Behind a robot's base, this box encloses the rear of the sockets and a battery holder, in coolant mist and chips (IP54). Positions count from the middle of a 270 x 92 mm window in the base's flat pad, across and up; it lies 9 mm above the pad's own middle. The pad has M6 threads at ±215, ±34, an earthing thread at -150, 0 and a 24 mm hole at -190, +30. Lines of 34, 26 and 8 mm leave through the pad at (-102, 0), (42, 0) and (-190, +30), each in a rubber grommet with a 3 mm wall. A 3 mm panel closes the front on a 2 mm gasket squeezed to 1.6, with M6 holes at ±48, ±144 and ±240 by ±60. The parts on it span -201 to +221 across and ±45 up, and reach 70 mm inward. 1,500 a year.

A folded sheet box would need welded corners to be tight, and its edge would be too thin for threads. I cast it in A356 in sand, mouth down over one core, and mill the back, the rim and the seats round the holes.

The depth is 78 mm. With the gasket at 1.6 mm and a 7 mm floor, the battery holder clears the floor by 78 + 1.6 - 7 - 70 = 2.6 mm. The mouth, 456 x 96 mm, passes the widest parts with 3 mm above and below.

Walls are 6 mm thick and lean 1.5° inside and out, so they stay even. The rim is 11 mm thick, enough for twelve M6 threads, and 19 mm wide for the gasket.

The grommet holes are 40, 32 and 14 mm: each line plus two grommet walls. Spot faces take 1 mm off the floor round every hole, so that grommets and screw heads sit flat and the earth lug touches bare metal.

The part in CadQuery (millimetres):

```python
"""Connector box."""

import cadquery as cq

DRAFT = 1.5
CLEAR = {6: 6.6}
SPOT_FACE = 1
PANEL_Y = 234
PANEL_HALF_H = 54
AIR_AT = (-190, -30)
EARTH_STUD_AT = (-150, 37)
SOCKET_AT = ((-102, 0), (42, 0))
BOX_DEPTH = 78
BOX_WALL = 6
BOX_FLOOR = 7
BOX_RIM = 13
BOX_RIM_T = 11
GROMMET_WALL = 3
GROMMET_LIP = 3
TRUNKS = ((14, 0, 34), (-19, 0, 26), (-6, 24, 8))  # the two trunks and the air line; only the last figure, the diameter, is used here


def corners(u, v):
    return [(u, v), (-u, v), (-u, -v), (u, -v)]


def slab(half_u, half_v, radius, depth):
    """A rounded rectangle extruded down from the mouth of the box, narrowing toward its end by the draft."""
    outline = cq.Sketch().rect(2 * half_u, 2 * half_v).vertices().fillet(radius)
    mouth = cq.Plane(origin=(0, 0, BOX_DEPTH), xDir=(1, 0, 0), normal=(0, 0, -1))
    return cq.Workplane(mouth).placeSketch(outline).extrude(depth, taper=DRAFT)


body = (
    slab(PANEL_Y, PANEL_HALF_H, 12, BOX_DEPTH)
    .union(slab(PANEL_Y + BOX_RIM, PANEL_HALF_H + BOX_RIM, 7, BOX_RIM_T))
    .cut(slab(PANEL_Y - BOX_WALL, PANEL_HALF_H - BOX_WALL, 6, BOX_DEPTH - BOX_FLOOR))
)

floor = cq.Workplane("XY", origin=(0, 0, BOX_FLOOR))
rim = cq.Workplane("XY", origin=(0, 0, BOX_DEPTH))

# grommet holes
for (u, v), (*_, d) in zip((*SOCKET_AT, AIR_AT), TRUNKS):
    hole_d = d + 2 * GROMMET_WALL
    body = (
        body.copyWorkplane(floor)
        .pushPoints([(u, -v)])
        .cboreHole(hole_d, hole_d + 2 * GROMMET_LIP + 2, SPOT_FACE)
    )

# box screws
body = (
    body.copyWorkplane(floor)
    .pushPoints(corners(PANEL_Y - 19, PANEL_HALF_H - 20))
    .cboreHole(CLEAR[6], 14, SPOT_FACE)
)

# earth screw
body = (
    body.copyWorkplane(floor)
    .pushPoints([(EARTH_STUD_AT[0], 0)])
    .cboreHole(CLEAR[6], 40, SPOT_FACE)
)

# panel screws
result = (
    body.copyWorkplane(rim)
    .pushPoints([spot for k in (1, 3, 5) for spot in corners(k * (PANEL_Y + 6) / 5, PANEL_HALF_H + 6)])
    .hole(6, BOX_RIM_T + 1)
)
```
